- Rear side of a peristaltic pump: carries one rotor bearing and one side of a two-part tubing cassette.
- Datum: rotor axis on the inner face; x toward the cassette, z up, in mm.
- Bearing 15 x 5, flush inside; the 6 mm shaft continues rearward.
- Cassette ears, 3.8 thick, 13 long, reach 5.7 in and enter from +x. They seat from x 27 at z 11.85 and from x 46 at z −11.85. The upper ear lifts out after 9 of travel, and parks upright at x −26, down to z −14.
- A 4 mm ball plunger meets each seated ear's middle.
- Lift block and motor, 16 behind: M4 at ±15.5/0, 3 mm dowels at 8/13 and −8/−13.
- Bridge, inside: M4 at 26.5/−3 and 35.5/−3, 2 mm dowels at 22.2/−3 and 39.8/−3.
- Tubes press each ear toward the rotor with up to 10.7 N, the bearing with 21.5 N.
- Reagent drips, ethanol; 1,000 a year.

Bearing and cassette must agree in position, so both their seats are cut into one plate. It is milled from 6061 and anodised against drips and ethanol.

The plate fills the 16 mm up to the lift block. The inner 6 mm hold the cassette's slots, and 10 mm stay solid behind them for the ball plungers.

Each slot is 4 mm high, 0.2 mm more than the ear, and has a round end against which the tubes pull it. The upper slot's roof stops at x = 34. After 9 mm of travel the ear's end is at x = 36, so it lifts straight out. At the other end an upright slot with a wide rounded entry takes the parked ear.

The bearing seat is 15.01 mm, so the bearing slides in with the rotor. Behind it a 12 mm hole leaves a ledge that touches only the outer ring.

Above that 12 mm hole the plate stays closed, with 13 mm of metal up to its top. Drips would run through any opening there to the shaft, between bearing and motor.

Two pressed 3 mm dowels, 30.5 mm apart, line the bearing up with the motor.

The part in FreeCAD (millimetres):

```python
"""Rear plate, about the middle of the rotor: y points rearward, and the inner face lies at y = 45."""

import FreeCAD as App
import Part
from FreeCAD import Vector

Y = Vector(0, 1, 0)
CHEEK = 45
PAD_T = 6
BLOCK_Y = 61
REST_X = -26
NEEDLE_D = 2
NEEDLE_R = 11
BEARING_SEAT = 15.01
BRIDGE_SCREWS, CHEEK_SCREWS = [(26.5, -3), (35.5, -3)], [(-15.5, 0), (15.5, 0)]
BRIDGE_DOWELS, CHEEK_DOWELS = [(22.2, -3), (39.8, -3)], [(8, 13), (-8, -13)]  # line up both bearings and the motor
BORE = 1.3
TUBE_D = 2.3
WRAP_R = NEEDLE_R + NEEDLE_D / 2 + TUBE_D / 2 - BORE  # the tubes lie flat on each needle and straight between; drawn round, on an arc
UPPER_EAR = 27
LOWER_EAR = 46
EAR_L = 13
CATCHES = [(UPPER_EAR + EAR_L / 2, CHEEK + PAD_T, WRAP_R), (LOWER_EAR + EAR_L / 2, CHEEK + PAD_T, -WRAP_R)]


def shape(y, *corners):
    """A face at y through square corners (x, z) or (x, z, radius)."""
    points = [Vector(c[0], y, c[1]) for c in corners]
    edges, starts, ends = [], [], []
    for i, c in enumerate(corners):
        p = points[i]
        r = c[2] if len(c) > 2 else 0
        u = (points[i - 1] - p).normalize()
        v = (points[(i + 1) % len(points)] - p).normalize()
        starts.append(p + u * r)
        ends.append(p + v * r)
    for i, c in enumerate(corners):
        if len(c) > 2:
            r = c[2]
            diagonal = starts[i] + ends[i] - points[i] * 2
            centre = points[i] + diagonal
            middle = centre - diagonal.normalize() * r
            edges.append(Part.Arc(starts[i], middle, ends[i]).toShape())
        edges.append(Part.LineSegment(ends[i], starts[(i + 1) % len(corners)]).toShape())
    return Part.Face(Part.Wire(edges))


def slot(end, y, z):
    """A face at y, 4 wide, open to the right and round at its left end."""
    x = end + 2
    a, b = Vector(70, y, z - 2), Vector(x, y, z - 2)
    c, d = Vector(x, y, z + 2), Vector(70, y, z + 2)
    return Part.Face(Part.Wire([
        Part.LineSegment(a, b).toShape(),
        Part.Arc(b, Vector(end, y, z), c).toShape(),
        Part.LineSegment(c, d).toShape(),
        Part.LineSegment(d, a).toShape(),
    ]))


def drill(body, points, along, *steps):
    """Holes at the points, in steps of (diameter, depth)."""
    for d, depth in steps:
        for p in points:
            body = body.cut(Part.makeCylinder(d / 2, depth, Vector(*p), along))
    return body


def cheek():
    """A side of the pump body, with the cassette's upper, lower and rest slots in its inner face."""
    sheet = CHEEK + PAD_T
    left, right = REST_X - 4, [(60, -18, 1), (60, 3, 1), (49, 3, 4.5), (49, 19, 6)]
    block = shape(sheet, (left, -18, 5), *right, (left, 19, 6)).extrude(Y * (BLOCK_Y - sheet))
    pad = shape(CHEEK, (left, -18, 5), *right, (REST_X + 2, 19, 20), (REST_X + 2, -14, 1.9), (REST_X - 2, -14, 1.9), (REST_X - 2, -8, 0.8), (left, -8, 0.8)).extrude(Y * PAD_T)
    body = block.fuse(pad).removeSplitter()
    for end, z in ((UPPER_EAR, WRAP_R), (LOWER_EAR, -WRAP_R)):
        body = body.cut(slot(end, CHEEK, z).extrude(Y * PAD_T))
    body = body.cut(shape(CHEEK, (UPPER_EAR + 7, 20), (UPPER_EAR + 7, WRAP_R), (UPPER_EAR + 10, WRAP_R), (UPPER_EAR + 10, 3, 2), (70, 3), (70, 20)).extrude(Y * PAD_T))
    body = drill(body, [(0, CHEEK, 0)], Y, (BEARING_SEAT, 5.1), (12, 16))  # seat of a 696 bearing
    body = drill(body, [(x, BLOCK_Y, z) for x, z in BRIDGE_SCREWS], -Y, (4.5, 16), (8, BLOCK_Y - CHEEK - 5.5))
    return drill(body, [(x, CHEEK, z) for x, z in BRIDGE_DOWELS], Y, (2.02, 4.1))


plate = cheek()
plate = drill(plate, [(x, CHEEK, z) for x, z in CHEEK_SCREWS], Y, (4.5, 16), (8, 5))
plate = drill(plate, CATCHES, Y, (3.98, 10))
plate = drill(plate, [(x, CHEEK, z) for x, z in CHEEK_DOWELS], Y, (2.98, 16))

result = plate.removeSplitter()
Part.show(result)
```
